Users of a roughness tester pull the pickup out by hand to change a worn stylus. This part is the pickup's plug. Sizes in mm, from the holder's front face and the common axis:

- Holder: 6 bore, 10.7 deep, with a 7.6 mouth. The pickup stops against its face.
- A 1.5 pin crosses the bore 2.4 deep, its underside 2.35 above the axis. It must admit the plug only upright.
- A sprung 1.5 ball, 5.5 deep, presses down with 3 to 4.5 N and should draw the plug home.
- Four contact pins start 7.3 deep, at ±1.75 across, 0.55 below the axis, and ±0.85 across, 0.9 above. Their sockets, 1.15 across and 14 long, sit insulated in this part and are soldered there.
- Pickup barrel: 8.4 bore, ending 0.5 ahead of the face. A tongue inside, underside 2.33 above the axis, ends 2.5 ahead.
- 0.4 N lifts the pickup 58 ahead.
- 1,200 a year.

PEEK insulates the four sockets and stands the heat when their leads are soldered. The plug is turned from bar, then milled and drilled.

The 8.35 mm collar is bonded in the barrel. Its shoulder is wider than the holder's 7.6 mm mouth, so it stops on the face. The 5.97 mm shank runs in the 6 mm bore.

A flat 2.3 mm above the axis passes under the cross pin with 0.05 mm to spare. Sideways or upside down, the round shank stops at the pin less than 2 mm in, well before the contacts meet at 7.3 mm. A second flat, on the collar's front 1 mm, fits under the barrel's tongue and keeps the plug upright.

The ball drops into a 90 degree dimple centred 5.4 mm behind the shoulder. The ball sits at 5.5 mm, so it bears on the rear flank and pulls the shoulder home.

The 1.2 mm socket holes leave walls of about 0.5 mm between them and to the outside.

The model, in OpenSCAD:

```openscad
// Pickup plug. z runs from the collar's front end into the holder, whose front face is at z = 3.5; y is up.
// BEAM_END and PLUG_X are measured from the tester's nose, DETENT_X from the front of its drive, which lies DRIVE_X behind the nose.

$fn = 96;

DRIVE_X = 8;
RUN = 0.03;
BREAK = 0.3;
DETENT_X = 35.5;
PICKUP_D = 9;
COVER_WALL = 0.3;
BOND = 0.05;  // play of bonded seats
CORE_D = PICKUP_D - 2 * COVER_WALL - BOND;
BEAM_END = 35.5;
PLUG_X = 34.5;
PLUG_SEAT = 3.5;
PLUG_D = 6;
PLUG_L = 10.5;
PLUG_FLAT = 2.3;
DIMPLE_D = 1.4;
DIMPLE_LEAD = 0.1;  // the ball bears on the dimple's rear flank, and draws the plug onto its shoulder
DIMPLE_AT = DRIVE_X + DETENT_X - DIMPLE_LEAD - PLUG_X;
CONTACT_D = 1.2;
CONTACTS = [[1.75, -0.55], [0.85, 0.9], [-0.85, 0.9], [-1.75, -0.55]];

tip = PLUG_SEAT + PLUG_L;
eps = 0.01;

// Extrudes a profile drawn in y and z across the plug, along x.
module across() {
    rotate([90, 0, 90])
        linear_extrude(2 * PLUG_D, center = true)
            children();
}

// The collar. Its flat keys it to the barrel's tongue; the shank's flat, cut in pin(), keys it to the holder.
module core() {
    difference() {
        cylinder(h = PLUG_SEAT, d = CORE_D);
        across()
            translate([PLUG_FLAT, -eps])
                square([PLUG_D - PLUG_FLAT, BEAM_END - PLUG_X + eps]);
    }
}

module pin() {
    r = (PLUG_D - RUN) / 2;
    difference() {
        rotate_extrude()
            polygon([
                [0, PLUG_SEAT - eps],
                [r, PLUG_SEAT - eps],
                [r, tip - BREAK],
                [r - BREAK, tip],
                [0, tip]
            ]);
        across()
            polygon([
                [PLUG_FLAT, PLUG_SEAT - 2 * eps],
                [PLUG_D, PLUG_SEAT - 2 * eps],
                [PLUG_D, tip + eps],
                [PLUG_FLAT - BREAK, tip + eps],
                [PLUG_FLAT - BREAK, tip],
                [PLUG_FLAT, tip - BREAK / tan(30)]
            ]);
    }
}

module dimple() {
    translate([0, PLUG_FLAT, DIMPLE_AT])
        rotate([-90, 0, 0])
            translate([0, 0, -DIMPLE_D / 2])
                cylinder(h = DIMPLE_D / 2 + eps, r1 = 0, r2 = DIMPLE_D / 2 + eps);
}

module plug() {
    difference() {
        union() {
            core();
            pin();
        }
        dimple();
        for (p = CONTACTS)
            translate([p[0], p[1], -eps])
                cylinder(h = tip + 2 * eps, d = CONTACT_D);
    }
}

plug();
```
